A small press-mounted robot is turned aside by hand on this ring, which lies between a fixed aluminium pedestal and a turning aluminium column, both with flanges 170 mm across and 12 mm apart. From the turning axis and the pedestal's top face: the pedestal has four M8 threads at x ±32, y ±30; a 30 mm king bolt passes through the centre and clamps the column down; and the column carries a sprung pin at radius 73, 9.8 mm thick with its last 1.5 mm tapered, which must lock at 0° and 90°, reaches 8 mm below the column's face when home and still 1.5 mm when lifted. The clamp should resist as much twist as possible, the pin may bring 3.3 kN sideways, the face is greased, and 600 are needed a year.

The ring has to be a bearing, a brake face and a lock plate. I turn it from S235 plate, 170 mm across and 12 mm thick, and blacken it.

The top is relieved by 0.5 mm inside 130 mm, so the column bears only on the outer land. That moves the mean friction radius from about 58 to 75 mm, nearly a third more holding torque from the same clamp force. The relief also keeps the four countersunk M8 heads below the land.

Two 10 mm holes at radius 73 take the pin with 0.2 mm of play. A track 2 mm deep joins them, so the lifted pin rides 0.5 mm clear of its floor. Any deeper, and the pin would bear further from its support. It bears over 4.5 mm: 3300/(9.8 × 4.5) = 75 MPa, which mild steel takes.

The part in build123d (millimetres):

```python
"""Swivel ring."""

from build123d import *

PX = (1, 0, 0)
PY = (0, 1, 0)
PZ = (0, 0, 1)
BOTH = (-1, 1)
LOW = (Align.CENTER, Align.CENTER, Align.MIN)
SWIVEL = 90
CLEARANCE = {3: 3.4, 4: 4.5, 5: 5.5, 6: 6.6, 8: 9, 10: 11}
LEAD_IN = 0.5
FLANGE_D = 170
RING_Z = 130
COLUMN_Z = 142
RING_SCREWS, RING_SINK_D = [(s * 32, t * 30) for s in BOTH for t in BOTH], 18
RING_RELIEF_D, RING_RELIEF = 130, 0.5  # the ring's top is relieved, so that the clamp grips on its outer land
KING_D = 30
STOP_R = 73
STOP_HOLE = 10
TRACK_DEPTH = 2


def at(way, x=0, y=0, z=0, turn=0):
    """A place whose z axis points along way, out of the face that it lies on."""
    return Plane((x, y, z), PY if abs(way[0]) == 1 else PX, way).location * Rot(0, 0, turn)


def half_section(points):
    """The (radius, z) outline of a turned piece, ready to revolve about Z."""
    return Plane.XZ * Face(Wire.make_polygon(points))


class Bore(BasePartObject):
    """A hole of (radius, depth) corners, sunk along -z of each current location."""

    _applies_to = [BuildPart._tag]

    def __init__(self, *corners):
        outline = [(0, -corners[0][1]), *[(r, -depth) for r, depth in corners]]
        if outline[-1][0]:
            outline.append((0, outline[-1][1]))
        super().__init__(Solid.revolve(half_section(outline), 360, Axis.Z), mode=Mode.SUBTRACT)


def plain(d, depth):
    Bore((d / 2, 0), (d / 2, depth))


def seat(d, depth, through=False):
    """A reamed or bored hole with its lead-in."""
    far = [(d / 2, depth - LEAD_IN), (d / 2 + LEAD_IN, depth)] if through else [(d / 2, depth)]
    Bore((d / 2 + LEAD_IN, 0), (d / 2, LEAD_IN), *far)


height = COLUMN_Z - RING_Z
with BuildPart() as ring:
    Cylinder(FLANGE_D / 2, height, align=LOW)
    with BuildSketch(Plane.XY.offset(height)):
        SlotArc(Edge.make_circle(STOP_R, start_angle=0, end_angle=SWIVEL), STOP_HOLE)
    extrude(amount=-TRACK_DEPTH, mode=Mode.SUBTRACT)
    with Locations(*[Rot(0, 0, turn) * Pos(STOP_R, 0, height) for turn in (0, SWIVEL)]):
        plain(STOP_HOLE, height)
    with Locations((0, 0, height)):
        Bore((RING_RELIEF_D / 2, 0), (RING_RELIEF_D / 2 - RING_RELIEF, RING_RELIEF))
    with Locations((0, 0, height - RING_RELIEF)):
        seat(KING_D, height)
    with Locations(*[at(PZ, x, y, height - RING_RELIEF) for x, y in RING_SCREWS]):
        Bore((RING_SINK_D / 2, 0), (CLEARANCE[8] / 2, (RING_SINK_D - CLEARANCE[8]) / 2), (CLEARANCE[8] / 2, height))

result = ring.part
```
